A prosthetic hand needs a non-slip surface on the heel of its palm. Datum is the hand's centre line at the wrist end: x toward the thumb, z toward the fingers, y toward the back.

1. It lies in a recess in the plastic palm cover, 0.8 mm deep over a 1.2 mm floor. The edge runs smoothly through (x, z) = (-30, 70.6), (-2, 68.4), (4.6, 60), (2.6, 51), (-5, 41.5), (-17, 34.8) and (-28, 34.6), then round the hand's outer edge to y = -1.
2. Holes of 3.04 mm pierce the floor along y at (-27, 65), (-2, 63), (-24, 41) and (-8, 46), and along x in the outer edge at y = -4.5, z = 39 and 65.
3. Objects are pressed against it with about 40 N and dragged across it.
4. No glue: it must be replaceable from outside. Sweat, dust.
5. 300 a year.

Objects must stick to this surface and drag must not peel it off, so I mould it in silicone with its fasteners in one piece.

The pad is 1.2 mm thick. It fills the 0.8 mm recess and stands 0.4 mm proud, so an object meets the silicone first while the recess wall takes the sideways drag. Its outside follows the palm's curve.

Six studs, 3 mm in diameter, go through the cover's holes. Behind the floor each swells to about 4.2 mm and tapers to 2.4 mm: the taper finds the hole, the head squeezes through and then holds. Two of the six sit in the hand's outer edge, where the pad wraps round and its end would otherwise lift.

A two-part mould, parted along the hidden face, keeps the flash off the gripping side. The silicone stretches enough for the stud heads to be stripped out.

CAD program (CadQuery, mm):

```python
"""Palm pad."""

import math
import cadquery as cq

WALL = 2
PALM_ROWS = [(13.5, -24.5, 24.5, -23.5, 23.5, 2), (22, -27, 28, -23.2, 23.5, 2.2), (33, -31, 37.3, -22, 23.5, 2.6), (47, -37.5, 42, -20, 23.3, 3.6),
             (60, -40.5, 43, -17.8, 21.3, 4.6), (75, -41.3, 43.2, -16.6, 19.3, 4.8), (88, -41.6, 43.4, -16.5, 18.6, 5), (94, -41.7, 43.5, -16.4, 18.5, 5.2)]
ARCH_TILT = 1.6
PAD_OUTLINE = [(-52, 70), (-30, 70.6), (-17, 70.6), (-2, 68.4), (3.4, 66), (4.6, 60), (2.6, 51), (-5, 41.5), (-17, 34.8), (-28, 34.6), (-52, 33)]
PAD_PROUD, PAD_SUNK, PAD_END = 0.4, 0.8, -1
PAD_STUDS, STUD_D, STUD_HEAD = [(-27, 65), (-2, 63), (-24, 41), (-8, 46)], 3, (2.5, 1.2, 3.5)
EDGE_STUD_Y, EDGE_STUD_Z = -4.5, (39, 65)  # two more hold the end that wraps round the hand's edge


def section(z, x0, x1, y0, y1, n, count=24, warp=None):
    """A closed outline across z; n is 2 for an ellipse and 6 for a nearly square one."""
    points = []
    for k in range(count):
        c, s = math.cos(turn := 2 * math.pi * (k + count // 4 - 0.5) / count), math.sin(turn)
        r = (abs(c) ** n + abs(s) ** n) ** (-1 / n)
        x, y = (x0 + x1 + (x1 - x0) * r * c) / 2, (y0 + y1 + (y1 - y0) * r * s) / 2
        points.append(cq.Vector(x, y, z + (warp(x, y, z) if warp else 0)))
    return cq.Wire.assembleEdges([cq.Edge.makeSpline(points, periodic=True, parameters=list(range(count + 1)))])


def even(rows, count):
    """Rows at even steps, on curves that pass through the given ones and never overshoot them."""
    steps = [math.hypot(b[0] - a[0], max(abs(v - u) for u, v in zip(a[1:5], b[1:5]))) for a, b in zip(rows, rows[1:])]
    rates = [[(v - u) / h for u, v in zip(a, b)] for a, b, h in zip(rows, rows[1:], steps)]
    slopes = [rates[0], *([2 * p * q / (p + q) if p * q > 0 else 0 for p, q in zip(a, b)] for a, b in zip(rates, rates[1:])), rates[-1]]
    out = []
    for i in range(count):
        s, k = i * sum(steps) / (count - 1), 0
        while k < len(steps) - 1 and s > steps[k]:
            s, k = s - steps[k], k + 1
        t, h = s / steps[k], steps[k]
        out.append([(1 + 2 * t) * (1 - t) ** 2 * a + t * (1 - t) ** 2 * h * p + t * t * (3 - 2 * t) * b + t * t * (t - 1) * h * q
                    for a, b, p, q in zip(rows[k], rows[k + 1], slopes[k], slopes[k + 1])])
    return out


def body(rows, steps=20, count=24, warp=None):
    return cq.Workplane(obj=cq.Solid.makeLoft([section(*row, count, warp) for row in even(rows, steps)]))


def inset(rows, wall):
    return [(z, x0 + wall, x1 - wall, y0 + wall, y1 - wall, n) for z, x0, x1, y0, y1, n in rows]


def ease(value, start, end):
    t = min(max((value - start) / (end - start), 0), 1)
    return t * t * (3 - 2 * t)


def palm_layer(depth):
    """All that lies deeper than this under the palm's skin, up to the knuckle deck."""
    rows = inset(PALM_ROWS, depth)
    return body([(rows[0][0] - 1, *rows[0][1:]), *rows], 24, 40, lambda x, y, z: ease(z, 75, 93) * ARCH_TILT * x / PALM_ROWS[-1][2])


def pad_prism():
    return cq.Workplane("XZ", origin=(0, PAD_END, 0)).spline(PAD_OUTLINE).close().extrude(30)


def entry_point(solid, start, end):
    """Where a line from start, outside the solid, to end, within it, meets the skin."""
    within = cq.Edge.makeLine(cq.Vector(*start), cq.Vector(*end)).intersect(solid)
    return min((v.toTuple() for v in within.Vertices()), key=lambda p: math.dist(p, start))


def pad_studs():
    """Studs whose tapered heads snap behind the palm cover's wall."""
    inside = palm_layer(WALL)
    skin = inside.val()
    seats = [cq.Location(entry_point(skin, (x, -40, z), (x, 0, z)), (-90, 0, 0)) for x, z in PAD_STUDS]
    seats += [cq.Location(entry_point(skin, (-50, EDGE_STUD_Y, z), (0, EDGE_STUD_Y, z)), (0, 90, 0)) for z in EDGE_STUD_Z]
    head = cq.Solid.makeCone(*STUD_HEAD, cq.Vector(0, 0, STUD_HEAD[2] / 5 - STUD_HEAD[2] / 2))
    stem = cq.Solid.makeCylinder(STUD_D / 2, 6, cq.Vector(0, 0, 1 - 6))
    heads = cq.Compound.makeCompound([head.moved(seat) for seat in seats])
    stems = cq.Compound.makeCompound([stem.moved(seat) for seat in seats])
    return cq.Workplane(obj=heads).intersect(inside).union(stems)


prism, studs = pad_prism(), pad_studs()
pad = (
    palm_layer(-PAD_PROUD)
    .intersect(prism)
    .cut(palm_layer(PAD_SUNK).cut(studs))
)

result = pad
```
